A boom mast slides up and down in a fixed post. A spring plunger presses on the mast, so that it doesn't drop when unclamped. The post's wall is too thin to hold the plunger; design what holds it.

- Post: stainless square tube, 40 mm outside, 2 mm wall, 3 mm corner radius. It has a 17 mm hole on the plunger's axis, 25 mm below its top.
- Mast: its face lies 2.5 mm inside the post's outer face.
- Plunger: M16 x 1.5, with a body 24 mm long that must end 1 mm from the mast. It pushes with 150 N and is set by hand key from outside.
- A clamp knob turns below; keep within 40 mm of the post's top.
- Wet with pesticide in use.
- 120 a year.

The 2 mm wall would give barely more than one thread, so the plunger gets a threaded boss welded round the hole.

It is 10 mm long, which gives between six and seven turns of M16 x 1.5, far more than 150 N needs. About half of the plunger's body still stands out, so its key socket stays within reach; thread locker holds the setting.

The diameter is 25 mm. That leaves 4.5 mm of steel round the thread, and on the post's 34 mm flat another 4.5 mm each side for the weld. Its lower edge lies 37.5 mm below the post's top, clear of the knob.

It is turned from 304 bar, to match the post and stand the spray, with a 0.5 mm chamfer at each end. The thread is tapped after welding, since the heat would distort a finished one.

The model, in CadQuery:

```python
"""Drag boss."""

import cadquery as cq

BREAK = 0.5
BOSS_L = 10
PLUNGER_D = 16
DRAG_BOSS_D = 25

d = DRAG_BOSS_D
thread_d = PLUNGER_D

boss = (
    cq.Workplane("XY")
    .circle(d / 2)
    .extrude(BOSS_L)
    .edges("%CIRCLE")
    .chamfer(BREAK)
    .faces(">Z")
    .workplane()
    .hole(thread_d)
)

result = boss
```
